Please design the part that closes a robot's welded pedestal and carries the whole arm. The datum is the vertical waist axis, x forward.

Below are 10 mm steel walls, on which it stands: a front wall at x = 92 to 102, and two side walls with outer faces at y = ±120, running from x = −76 to 92. The back is open. Above, a 300 mm square plate rests on 5 mm pads, 60 mm square, at the corners. It is held by M16 bolts at (±120, ±120) that reach 17 mm into your part, and by 8 mm dowels at (102, 102) and (−102, −102).

A crash can pull 13 kN on any one bolt. A cable trunk loops up through the middle, where a hand must also reach. A stop with a 60 mm round flange, centred at (−105.1, 55.9), must come out downwards. Indoors; 400 a year.

The part is a flat plate with openings, to be welded, so I laser-cut it from S235. It is 300 mm square like the plate above, with 10 mm clipped corners.

The rear bolts set the thickness. They stand 44 mm behind the ends of the side walls, on a strip 57 mm wide beside the window. At 20 mm thick, 13 kN × 44 mm over 57 × 20²/6 gives 151 MPa, which S235 bears. The same 20 mm holds the 17 mm of thread, so no nuts are needed.

The window is 186 × 186 mm with R30 corners, from x = −110 to 76. It leaves a lip of about 16 mm inside the walls. A 63 mm hole for the stop's flange runs into it, and 13 mm of plate remains behind that hole.

Threads and dowel holes are made after welding, through the pads, so that distortion doesn't shift them. The thread mouths are countersunk below, and the edges are broken by 0.4 mm.

The model, in CadQuery:

```python
"""Column top."""

import math
import cadquery as cq

LEAD_IN, EDGE_BREAK = 0.5, 0.4
TOP_WINDOW = (-110, 76, 186)
WINDOW_R = 30
TOP = 300
TOP_CLIP = 10
TOP_T = 20
PLATE_BOLTS = 240
PLATE_BOLT = 16
PLATE_DOWEL = 8
PLATE_DOWEL_AT = [(102, 102), (-102, -102)]
STOP_R, STOP_AZIMUTH = 119, 152  # waist stop
STOP_FLANGE = 60


def polar(radius, angle):
    return radius * math.cos(math.radians(angle)), radius * math.sin(math.radians(angle))


def window(rear, front, width):
    return (
        cq.Workplane("XY")
        .center((rear + front) / 2, 0)
        .rect(front - rear, width)
        .extrude(TOP_T)
        .edges("|Z")
        .fillet(WINDOW_R)
    )


STOP_AT = polar(STOP_R, STOP_AZIMUTH)

# the stop pin is changed through here
stop_opening = cq.Workplane("XY").moveTo(*STOP_AT).circle((STOP_FLANGE + 3) / 2).extrude(TOP_T)

top = (
    cq.Workplane("XY")
    .rect(TOP, TOP)
    .extrude(TOP_T)
    .edges("|Z")
    .chamfer(TOP_CLIP)
    .cut(window(*TOP_WINDOW))
    .cut(stop_opening)
    .faces("|Z")
    .edges()
    .chamfer(EDGE_BREAK)
)

# plate bolts, with their thread mouths underneath
top = (
    top.faces("<Z")
    .workplane(origin=(0, 0, 0))
    .rarray(PLATE_BOLTS, PLATE_BOLTS, 2, 2)
    .cskHole(PLATE_BOLT, PLATE_BOLT + 2 * LEAD_IN, 90)
)

# plate dowels
top = (
    top.faces(">Z")
    .workplane(origin=(0, 0, 0))
    .pushPoints(PLATE_DOWEL_AT)
    .cskHole(PLATE_DOWEL, PLATE_DOWEL + 2 * LEAD_IN, 90)
)

result = top
```
